- Fixed axle for the two wheels that turn a conveyor belt at its tail. It must neither rotate nor walk, and must come out without opening the casing.
- Distances are from the middle of the machine. The casing's inner faces are at ± 124 mm. The near wall is closed; the far one has a 20.5 mm hole.
- Bosses with 20.2 mm bores reach inward from both walls to ± 112.75.
- Bronze bushes in the wheels, bore 20.0, lie from 82.4 to 112.4 on each side. They run in dirty coolant.
- Outside the far wall, a pad ends at 133. A keeper 3 mm thick is screwed to it, with its straight upper edge 6 mm below the axle's centre.
- The coolant tray leaves room as far as 173 on the far side.
- Worst load: reversing against a jam, one chain pulls its wheel with 12.6 kN, 108.8 from the middle.
- One per machine, 300 a year.

With one closed wall, the axle has to go in from the far side through everything it carries. So it has one diameter from end to end, with 1 mm chamfers to find the bores.

That diameter is 19.92 mm, ground, for 0.08 mm of play in the bushes. The bosses' wider bores allow for small errors between the two walls.

Bending is small because each chain runs close beside a boss: 12.1 kN × 9.6 mm = 116 N·m, or 150 N/mm² in a 19.92 mm bar. I use C45 bright bar, faced and slotted.

A slot 3.5 mm wide, cut to a flat 6 mm below the centre, takes the 3 mm keeper. The flat stops rotation and the slot's sides stop the axle from walking. Another 5 mm of axle stands outside the slot.

The near end stops 1 mm short of the closed wall, so the keeper alone sets the axle's position. Overall length is 264.5 mm.

The model, in FreeCAD:

```python
"""Tail axle. It goes in through the far wall and ends in the near boss. The keeper stands in its slot, so that it neither turns nor walks."""

import FreeCAD as App
import Part
from FreeCAD import Vector

WALL = 3
PLATE = 6
LEAD_IN = 1
WIDTH = 254
AXLE_D = 20
AXLE_PLAY = 0.08
AXLE_END = 5
AXLE_GAP = 1
KEEPER_BITE = 4
KEEPER_SLOT = 3.5
HALF = WIDTH / 2
INSIDE = HALF - WALL
KEEPER_Y = HALF + PLATE

AXLE_ENDS = (AXLE_GAP - INSIDE, KEEPER_Y + KEEPER_SLOT + AXLE_END)

axle = Part.makeCylinder(
    (AXLE_D - AXLE_PLAY) / 2,
    AXLE_ENDS[1] - AXLE_ENDS[0],
    Vector(0, AXLE_ENDS[0], 0),
    Vector(0, 1, 0),
)
axle = axle.makeChamfer(LEAD_IN, [e for e in axle.Edges if isinstance(e.Curve, Part.Circle)])
slot = Part.makeBox(
    AXLE_D,
    KEEPER_SLOT,
    AXLE_D,
    Vector(-AXLE_D / 2, KEEPER_Y, KEEPER_BITE - AXLE_D / 2 - AXLE_D),
)
axle = axle.cut(slot)

result = axle
Part.show(result)
```
